Carries one driven wheel of a 4 kg rover and passes the motor's torque to it. Four a rover, 800 a year. Datum: the body wall's outer face, outward positive, on the axle.

- Two flanged ball bearings, bore 10 mm, in a 14 mm wall; their inner rings span from +1 to -15 and are 12.5 mm across at the ends. The hub must stay in them under side loads.
- Motor: 6 mm D shaft, flat 2.5 mm from the axis, tip at -2, flat back to -17.5. The gearbox's spigot ends at -18. The shaft must carry no wheel load.
- Wheel: standard 12 mm hexagon socket with rounded corners (13.35 mm across them), 4 mm deep, floor at +39. An M5 screw comes 8 mm through that floor.
- Wheel load 170 N at +38.5 in a kerb drop; 1.4 N m at stall.
- Splashes and grit outside.

The worst section is the journal at the outer bearing's middle, 40 mm from the wheel's load: 170 × 40 = 6,800 N mm. A 10 mm journal with a 6 mm hole has about 85 mm³, so it sees 80 MPa. 7075-T6 takes that easily and turns well.

The journal and shoulder are turned in one chucking. An 11.5 mm neck bears on the outer bearing's inner ring without touching its seal. At the other end a groove takes a 10 × 1 mm circlip. Its far wall is 17.2 mm from the shoulder; bearings and circlip fill 16 + 1 = 17 mm, which leaves 0.2 mm of end play.

The D hole is 9 mm long, broached from the inner end behind a 6.3 mm mouth, and 8.5 mm of the shaft's flat engages. Its 0.05 mm of play lets the bearings, not the shaft, locate the hub. The 5 mm pilot runs 9 mm further, as room for the broach's chips.

Outside, a 15 mm body ends in a 12 mm hexagon. Its corners are cut to 13 mm, to clear the socket's rounded ones. The M5 thread is 9.5 mm deep.

The part in CadQuery (millimetres):

```python
"""Hub. The origin is the shoulder that meets the outer bearing; the journal points along -z."""

import math

import cadquery as cq

BODY_W = 198
PITCH = {2: 0.4, 2.5: 0.45, 4: 0.7, 5: 0.8}  # coarse threads
RUN_OUT = 2.5  # pitches of tap drill under a blind thread
TRACK = 275
DISC_T = 7
HEX_AF = 12
HEX_DEPTH = 4
HUB_D, NECK_D, NECK_L, HUB_EDGE = 15, 11.5, 4, 0.5
NOSE_D = 13
NOSE_L = 5
HUB_THREAD_L = 9.5
WHEEL_OUT = (TRACK - BODY_W) / 2
SHAFT_D = 6
FLAT_AT = 2.5
SIDE_T = 14
BEARING_BORE = 10
BEARING_FLANGE_T = 1
JOURNAL_D = BEARING_BORE + 0.01
GROOVE_D = 9.6
GROOVE_W = 1.1
END_PLAY = 0.1  # from the inner bearing to the groove's near wall; the circlip's 0.1 in its groove adds to it
JOURNAL_L, MOUTH_D, MOUTH_L, DRIVE_L, DRIVE_PLAY, PILOT_D, PILOT_L = 18.5, 6.3, 7, 9, 0.05, 5, 25
GROOVE_AT = SIDE_T + 2 * BEARING_FLANGE_T + END_PLAY
HUB_L = WHEEL_OUT - DISC_T / 2 + HEX_DEPTH - BEARING_FLANGE_T


def tapped_hole(body, d, depth):
    body = body.faces(">Z").workplane().hole(d, depth)
    return body.faces(">Z").workplane().hole(d - PITCH[d], depth + RUN_OUT * PITCH[d])


def drive_hole(z):
    """Takes the motor's 6 mm D shaft."""
    r = (SHAFT_D + DRIVE_PLAY) / 2
    flat = FLAT_AT + DRIVE_PLAY / 2
    x = math.sqrt(r**2 - flat**2)
    return (
        cq.Workplane("XY", origin=(0, 0, z))
        .moveTo(-x, flat)
        .threePointArc((0, -r), (x, flat))
        .close()
        .extrude(DRIVE_L)
    )


journal = cq.Workplane("XY").circle(JOURNAL_D / 2).extrude(-JOURNAL_L).faces("<Z").edges().chamfer(HUB_EDGE)
groove = (
    cq.Workplane("XY", origin=(0, 0, -GROOVE_AT))
    .circle(HUB_D / 2)
    .circle(GROOVE_D / 2)
    .extrude(-GROOVE_W)
)
neck = cq.Workplane("XY").circle(NECK_D / 2).extrude(NECK_L)
barrel = (
    cq.Workplane("XY", origin=(0, 0, NECK_L))
    .circle(HUB_D / 2)
    .extrude(HUB_L - NOSE_L - NECK_L)
    .edges("%CIRCLE")
    .chamfer(HUB_EDGE)
)
nose = (
    cq.Workplane("XY", origin=(0, 0, HUB_L))
    .polygon(6, HEX_AF / math.cos(math.pi / 6))
    .extrude(-NOSE_L)
    .intersect(cq.Workplane("XY", origin=(0, 0, HUB_L)).circle(NOSE_D / 2).extrude(-NOSE_L))
)

hub = journal.cut(groove).union(neck).union(barrel).union(nose)
hub = tapped_hole(hub, 5, HUB_THREAD_L)
hub = hub.faces("<Z").workplane().hole(MOUTH_D, MOUTH_L)
hub = hub.faces("<Z").workplane().hole(PILOT_D, PILOT_L)
hub = hub.cut(drive_hole(MOUTH_L - JOURNAL_L))

result = hub
```
